Design the body of an optical encoder that sits on a servo motor's shaft. Datum: its front face on the axis, z rearward; angles are seen from the rear.

- Two bearings 12 × 21 × 5 carry the spindle. A 1 mm wave washer between their outer rings pushes them apart with 10 N while they are bonded in. The front one starts at z 0.
- A glass disc, 42 across, turns from z 12.5.
- A light source shines through the disc at radius 19, 60°. Its can is 4.7 across and 4 long to the rim, with a 5.4 flange at its front.
- A spacer ring and the sensor board, both 54 across, stand on the body from z 11, held by three M2 screws at radius 24 (0, 120, 240°). Two 2.5 dowels at radius 24 (80, 260°) locate the board.
- The mounting spring screws to the front face: two M2.5, radius 13.25, at ±90°.

Room: 55 across, because the spring's other two screws go in from the rear past the body, at radius 30 (0, 180°), with heads 5 across. It reaches 95 °C. 12,000 a year.

Everything here hangs on one round bearing seat, so the body is turned from 6061 bar and its holes are then milled from one side. A casting would need the same cuts.

The seat is 21.02 mm, which leaves a film for adhesive, and 11 mm deep for two bearings and the washer. A lip 1 mm thick with an 18.5 mm bore stops the rear outer ring. It ends at z 12, so the disc clears it by 0.5 mm.

The front boss is 32 mm across. That lets the light source's flange, which reaches in to radius 16.3, lie flat beside it, and leaves about 1.5 mm of wall either side of the M2.5 threads. These are blind.

Behind the boss a flange 54 mm across matches the board. It is 4 mm thick: the length of the light source's can, and more than the 2.8 mm that the M2 screws reach into it. The dowel holes are 0.02 mm under size for a press fit.

The part in build123d (millimetres):

```python
"""Encoder body."""

import math
from build123d import *

PITCH = {2: 0.4, 2.5: 0.45, 3: 0.5, 4: 0.7, 5: 0.8}
SMALL_SCREW = 2.5
BOARD_SCREW = 2
DRILL_RUN_OUT = 2  # pitches of drilled hole under a blind thread
DRILL_POINT = 118
LEAD_IN = 0.5
ENCODER_BEARING = (12, 21, 5, 14.9)
BOND_PLAY = 0.02
ENCODER_WAVE = (20.6, 18.2, 0.2, 1)
ENCODER_TURN = -90  # the two mounting threads lie at plus and minus 90 degrees
BODY_SCREW_R = 13.25
MOUNT_THREAD_L = 6.6
ENCODER_OD, ENCODER_BOSS, ENCODER_BOSS_H, ENCODER_H, ENCODER_LIP, LIP_OD, LIP_T = 54, 32, 7, 11, 18.5, 25, 1
ENCODER_BEARING_PITCH = ENCODER_BEARING[2] + ENCODER_WAVE[3]  # the washer presses the outer rings apart while they are bonded
ENCODER_SEAT_L = ENCODER_BEARING_PITCH + ENCODER_BEARING[2]
TRACK_R = 19
TRACK_ANGLE = 60
LED_HOLE = 4.8
BOARD_SCREW_R = 24
DOWEL = 2.5
DOWEL_FIT = 0.02
DOWEL_ANGLES = (80, 260)


def polar(radius, angle):
    return radius * math.cos(math.radians(angle)), radius * math.sin(math.radians(angle))


def lean(height, angle):
    """How far a face drafted by that angle moves over a height."""
    return height * math.tan(math.radians(angle))


def lathe_profile(*points):
    """A section for revolving about z, through (diameter, z) points."""
    with BuildSketch(Plane.XZ) as section:
        Polygon(*[(d / 2, z) for d, z in points], align=None)
    return section.sketch


def tapped_hole(thread, depth):
    """A blind thread from z = 0 down, with the drilled hole and its point under it."""
    core, floor = thread - PITCH[thread], -depth - DRILL_RUN_OUT * PITCH[thread]
    with BuildPart() as hole:
        revolve(lathe_profile((0, 0), (thread, 0), (thread, -depth), (core, -depth), (core, floor), (0, floor - lean(core / 2, 90 - DRILL_POINT / 2))), Axis.Z)
    return hole.part


DOWELS = [polar(BOARD_SCREW_R, a) for a in DOWEL_ANGLES]

seat, top = ENCODER_BEARING[1] + BOND_PLAY, ENCODER_SEAT_L + LIP_T
with BuildPart() as body:
    revolve(lathe_profile((seat + LEAD_IN, 0), (ENCODER_BOSS - LEAD_IN, 0), (ENCODER_BOSS, LEAD_IN / 2), (ENCODER_BOSS, ENCODER_BOSS_H), (ENCODER_OD, ENCODER_BOSS_H),
                          (ENCODER_OD, ENCODER_H), (LIP_OD, ENCODER_H), (LIP_OD, top), (ENCODER_LIP, top), (ENCODER_LIP, ENCODER_SEAT_L), (seat, ENCODER_SEAT_L), (seat, LEAD_IN)), Axis.Z)
    with PolarLocations(BOARD_SCREW_R, 3):
        Hole(BOARD_SCREW / 2)
    with Locations(DOWELS):
        Hole((DOWEL - DOWEL_FIT) / 2)
    with Locations(polar(TRACK_R, TRACK_ANGLE)):
        Hole(LED_HOLE / 2)
    thread = tapped_hole(SMALL_SCREW, MOUNT_THREAD_L)
    with Locations(Plane.XY.rotated((180, 0, 0))), PolarLocations(BODY_SCREW_R, 2, ENCODER_TURN):
        add(thread, mode=Mode.SUBTRACT)

result = body.part
```
